A toothed belt, HTD 396-3M-9, links a motor to a reducer's input at 1:1, with 153 mm between the shafts. I want one pulley that serves both ends, so 6,000 a year.

Both shafts end alike: 8 mm diameter over 9 mm of length, a 2 mm key whose top is 4.8 mm from the axis, an M3 thread in the end, and a 10 mm shoulder behind. A 12 mm washer, 0.8 mm thick, goes under the end screw. Measured outward from the shoulder, the belt's near edge runs at 0.1 mm on the motor shaft and at 0.4 mm on the reducer's.

Peak torque is 1 N m, at up to 4,200 rpm, reversing all day. The belt must not walk off either way. It runs dry, under a cover.

The belt settles the teeth: (396 − 2 × 153) / 3 = 30. That makes the toothed part 27.9 mm across. The pulley is turned from 6061 bar with the grooves milled and the keyway broached. Aluminium is enough: 1 N m puts about 250 N on the key, or 35 MPa over 9 mm of a flank that engages by 0.8 mm.

One rim per pulley will do, because the two are fitted facing opposite ways and each guards one edge of the belt. The toothed part is 9.8 mm long, for 0.8 mm of play.

On the motor shaft the rim must sit behind the shoulder, since the belt starts only 0.1 mm beyond it. A recess in the rim's face, 12.5 mm across and 1.5 mm deep, swallows the shoulder there. On the reducer shaft, where the pulley is turned round, the same recess takes the washer. The bore is 9.5 mm long on a 9 mm shaft end, so the screw clamps the hub and not the shaft.

The model, in build123d:

```python
"""Elbow pulley. z = 0 is the rim's face.

The shaft's shoulder comes at z = 1.5 on the motor and, with the pulley turned round, at z = 11 on the reducer.
"""

import math
from collections import namedtuple
from build123d import *

def corners(w, h, x=0, y=0):
    return [(x + i * w / 2, y + j * h / 2) for i, j in ((1, -1), (1, 1), (-1, 1), (-1, -1))]


SHAFT_END = 8
END_KEY = 2
END_KEYWAY = 5
Stage = namedtuple("Stage", "teeth width centres start")
BELT_PITCH, PULLEY_RIM, GROOVE, GROOVE_DEPTH, TOOTH_R, BELT_PLAY = 3, 1.2, 2, 1.2, 0.3, 0.8
PULLEY_RECESS = 1.5
PULLEY_RECESS_D = 12.5
BELT_3 = Stage(30, 9, 153, 74.1)


def profile(points):
    """A polygon; a third number rounds that corner."""
    with BuildSketch() as sketch:
        with BuildLine():
            Polyline(*[p[:2] for p in points], close=True)
        make_face()
        for p in points:
            if len(p) > 2:
                fillet(sketch.vertices().sort_by_distance((*p[:2], 0))[0], p[2])
    return sketch.face()


def turned(points, plane=Plane.XY):
    """A profile (radius, height) revolved about the plane's normal."""
    section = Plane(origin=plane.origin, x_dir=plane.x_dir, z_dir=-plane.y_dir)
    with BuildPart() as body:
        revolve(section * profile(points), Axis(plane.origin, plane.z_dir))
    return body.solid()


def rods(spots, d, start, end, plane=Plane.XY, draft=0, edge=0):
    """Round bosses or holes at spots of a plane, narrowing by the draft from start to end."""
    tip = (d / 2 - abs(end - start) * draft, end, edge)[:3 if edge else 2]
    return [turned([(0, start), (d / 2, start), tip, (0, end)], shifted(plane, *spot)) for spot in spots]


def rod(d, start, end, plane=Plane.XY, draft=0, edge=0):
    return rods([(0, 0)], d, start, end, plane, draft, edge)[0]


def prism(points, start, end, plane=Plane.XY):
    return Solid.extrude(plane.offset(start) * profile(points), plane.z_dir * (end - start))


def block(w, h, start, end, x=0, y=0, plane=Plane.XY):
    return prism(corners(w, h, x, y), start, end, plane)


def shifted(plane, x=0, y=0, z=0, turn=0):
    return Plane(plane.location * Pos(x, y, z) * Rot(0, 0, turn))


def cut(shapes):
    add(shapes, mode=Mode.SUBTRACT)


def pulley_r(stage):
    return stage.teeth * BELT_PITCH / math.tau - 0.38


def pulley_length(stage):
    return PULLEY_RIM + stage.width + BELT_PLAY


def pulley_bore(stage):
    length, bore, recess = pulley_length(stage), SHAFT_END / 2, PULLEY_RECESS_D / 2
    return [(bore + 0.3, length), (bore, length - 0.3), (bore, PULLEY_RECESS + 0.3), (bore + 0.3, PULLEY_RECESS), (recess, PULLEY_RECESS), (recess, 0)]


def keyway(start, end):
    return block(END_KEYWAY, END_KEY, start, end, END_KEYWAY / 2)


stage = BELT_3

r, length = pulley_r(stage), pulley_length(stage)
with BuildPart() as pulley:
    add(rod(2 * r + 4, 0, PULLEY_RIM))
    with BuildSketch(Plane.XY.offset(PULLEY_RIM)) as teeth:
        Circle(r)
        with PolarLocations(r - GROOVE_DEPTH + GROOVE / 2, stage.teeth):
            Circle(GROOVE / 2, mode=Mode.SUBTRACT)
        fillet(teeth.vertices(), TOOTH_R)
    extrude(amount=length - PULLEY_RIM)
    cut([turned([(0, length), *pulley_bore(stage), (0, 0)]), keyway(0, length)])

result = pulley.part
```
